This piece carries a hydraulic gear pump on an engine's gear case and closes the front of its pressure chamber. Positions are from the shaft axis, x to the outlet side, y up: the case has an 82.55 mm pilot bore and M10 bolts at x = ±53.2; the pump body behind is held by four M10 bolts on a 60 mm square centred at y = 15.7, each pulling 29 kN and entering 12.5 mm, and located by 6 mm dowels standing out 7 mm at (-17, 55.2) and (14, -25.3). An 18 mm shaft passes through at up to 3,000 rpm, sealed by an 18 x 28 x 7 lip seal with a 1 mm washer and a circlip, and an 82 x 2.5 O-ring seals on the case; oil pushes the chamber open with up to 56 kN, mud and washing reach the outside, and 3,000 are needed a year.

The piece takes bolt pull and pressure in bending, so it is ductile iron, sand-cast with 5° draft and painted black outside the fits. It is 17 mm thick, which leaves 6.5 mm behind the seal pocket. The ears are 11 mm thick, spot-faced for the mounting bolts.

Pilot, mounting face and seal pocket are turned in one chucking, so the shaft seal runs true to the case. The O-ring lies at the foot of the pilot in a groove 1.9 mm deep, which squeezes it by 0.6 mm, or 24%.

The tie-bolt holes are drilled 21.3 mm deep from the back. The lower two lie behind the 6.4 mm high pilot and stay blind, with 2.1 mm of metal left in front of their flat bottoms. They must be finished with a flat-bottomed drill: at this depth the point of a common 118° drill reaches 2.6 mm further and breaks through the pilot. Without the pilot there, they would open into the gear case inside the O-ring. The upper two run through, outside the O-ring.

CAD program (FreeCAD, mm):

```python
"""Flange."""

from math import acos, atan2, cos, degrees, hypot, radians, sin, tan

import FreeCAD as App
import Part
from FreeCAD import Vector

CENTRES = 31.4
MID = CENTRES / 2
CROWN_R, CORNER_R, BLEND_R = 51.5, 11, 12
BOLT_PITCH = 60
BOLT_D = 10
BOLT_CORE = 8.5
BOLTS = [(x * BOLT_PITCH / 2, y * BOLT_PITCH / 2) for x, y in ((1, 1), (-1, 1), (-1, -1), (1, -1))]
SIDE = BOLT_PITCH + 2 * CORNER_R
DOWELS = [(-17, 39.5), (14, -41)]  # uneven, so that the housings fit one way only
DOWEL_D = 6
DOWEL_DEEP = 8
DOWEL_SLIP = DOWEL_D + 0.03
PILOT_D, PILOT_H, PILOT_CHAMFER, MOUNT_PITCH, MOUNT_HOLE = 82.55, 6.4, 1, 106.4, 11
MOUNTS = [(-MOUNT_PITCH / 2, 0), (MOUNT_PITCH / 2, 0)]
PILOT_GROOVE_D = 89
PILOT_GROOVE_DEEP = 1.9
FLANGE_T, FLANGE_R, FLANGE_DRAFT, CAST_FILLET = 17, 48, 5, 2
EAR_T, EAR_X, EAR_SLOPE, EAR_R = 11, 63, 32, 9
EAR_SEAT_D, EAR_SEAT_DEEP = 22, 1
BLIND_THREAD, BLIND_HOLE = 19, 21.3  # behind the pilot: 15.2 of full thread for lower tie bolts that enter 12.5
SHAFT_HOLE = 20
SEAL_D = 28
SEAL_T = 7
SHIM_T = 1
CLIP_D = 29.4
CLIP_W = 1.3
CLIP_Z = -2.5
SEAL_Z = CLIP_Z - SHIM_T - SEAL_T


# An outline is a list of arcs (x, y, radius, from, to), joined by tangent lines.
# The angles are those of the outward normal; a hollow arc has a negative radius.


def crown_arcs():
    """The upper half of the stack's outline, from right to left."""
    c = BOLT_PITCH / 2
    reach, d = CROWN_R + BLEND_R, hypot(c, c)
    crown = 45 + degrees(acos((reach**2 + d**2 - (CORNER_R + BLEND_R) ** 2) / (2 * reach * d)))
    x, y = reach * cos(radians(crown)), reach * sin(radians(crown))
    corner = degrees(atan2(y - c, x - c))
    return [
        (c, c, CORNER_R, 0, corner),
        (x, y, -BLEND_R, corner, crown),
        (0, 0, CROWN_R, crown, 180 - crown),
        (-x, y, -BLEND_R, 180 - crown, 180 - corner),
        (-c, c, CORNER_R, 180 - corner, 180),
    ]


def stack_outline():
    """A crown above and below, and a round corner about each tie bolt."""
    upper = crown_arcs()
    return upper + [(-x, -y, r, a + 180, b + 180) for x, y, r, a, b in upper]


def flange_outline():
    slope = radians(EAR_SLOPE)
    normal = 90 - EAR_SLOPE
    ear_x = EAR_X - EAR_R
    ear_y = (FLANGE_R - EAR_R - ear_x * sin(slope)) / cos(slope)
    root_x = SIDE / 2 + EAR_R
    root_y = (FLANGE_R + EAR_R - root_x * sin(slope)) / cos(slope)
    return [
        (root_x, root_y, -EAR_R, normal, 0),
        *[(x, y + MID, r, a, b) for x, y, r, a, b in crown_arcs()],
        (-root_x, root_y, -EAR_R, 180, 180 - normal),
        (-ear_x, ear_y, EAR_R, 180 - normal, 180),
        (-ear_x, -ear_y, EAR_R, 180, 180 + normal),
        (0, 0, FLANGE_R, 180 + normal, 360 - normal),
        (ear_x, -ear_y, EAR_R, 360 - normal, 360),
        (ear_x, ear_y, EAR_R, 0, normal),
    ]


def draw(outline, z=0, grow=0):
    arcs = [
        [
            Vector(x + (r + grow) * cos(radians(t)), y + (r + grow) * sin(radians(t)), z)
            for t in (a, (a + b) / 2, b)
        ]
        for x, y, r, a, b in outline
    ]
    edges = []
    end = arcs[-1][2]
    for start, middle, stop in arcs:
        if end.distanceToPoint(start) > 1e-6:
            edges.append(Part.LineSegment(end, start).toShape())
        edges.append(Part.Arc(start, middle, stop).toShape())
        end = stop
    return Part.Wire(edges)


def drafted(outline, height, angle):
    """An outline on the parting z = 0, narrowing as it is drawn up or down to height."""
    narrow = draw(outline, height, -abs(height) * tan(radians(angle)))
    return Part.makeLoft([draw(outline), narrow], True, True)


def flange_casting():
    """The eared plate, and behind it a boss of the stack's section, blended into the ears."""
    boss = FLANGE_T - EAR_T
    reach = 1.5 * EAR_X
    casting = Part.makeCylinder(2 * EAR_X, EAR_T)
    casting = casting.fuse(drafted(stack_outline(), -boss, FLANGE_DRAFT).translated(Vector(0, MID, 0)))
    casting = casting.removeSplitter()
    foot = [
        edge
        for edge in casting.Edges
        if edge.BoundBox.ZMin > -0.1 and edge.BoundBox.ZMax < 0.1 and edge.BoundBox.XMax < reach
    ]
    casting = casting.makeFillet(CAST_FILLET, foot)
    casting = casting.common(drafted(flange_outline(), -boss, FLANGE_DRAFT)).removeSplitter()
    casting = casting.fuse(drafted(flange_outline(), EAR_T, FLANGE_DRAFT)).removeSplitter()
    return casting.translated(Vector(0, 0, -EAR_T))


def cylinders(z, diameter, height, points=((0, 0),), y=0):
    return [Part.makeCylinder(diameter / 2, height, Vector(px, py + y, z)) for px, py in points]


flange = flange_casting()
flange = flange.cut(cylinders(-PILOT_GROOVE_DEEP, PILOT_GROOVE_D, PILOT_GROOVE_DEEP))
flange = flange.fuse(cylinders(-PILOT_GROOVE_DEEP, PILOT_D, PILOT_H + PILOT_GROOVE_DEEP)).removeSplitter()
flange = flange.cut(cylinders(-FLANGE_T - 1, SHAFT_HOLE, FLANGE_T + PILOT_H + 2))
flange = flange.cut(cylinders(SEAL_Z, SEAL_D, PILOT_H - SEAL_Z))
rims = [edge for edge in flange.Edges if edge.BoundBox.ZMin > PILOT_H - 0.1]
flange = flange.makeChamfer(PILOT_CHAMFER, rims)
flange = flange.cut(cylinders(CLIP_Z, CLIP_D, CLIP_W))
# the ear seats are cut from the back, through the foot of the boss's fillet
flange = flange.cut(cylinders(-FLANGE_T, MOUNT_HOLE, FLANGE_T + 1, MOUNTS))
flange = flange.cut(cylinders(-FLANGE_T, EAR_SEAT_D, FLANGE_T - EAR_T + EAR_SEAT_DEEP, MOUNTS))
flange = flange.cut(cylinders(-FLANGE_T, BOLT_D, BLIND_THREAD, BOLTS, MID))
flange = flange.cut(cylinders(-FLANGE_T, BOLT_CORE, BLIND_HOLE, BOLTS, MID))
flange = flange.cut(cylinders(-FLANGE_T, DOWEL_SLIP, DOWEL_DEEP, DOWELS, MID))

result = flange.removeSplitter()
Part.show(result)
```
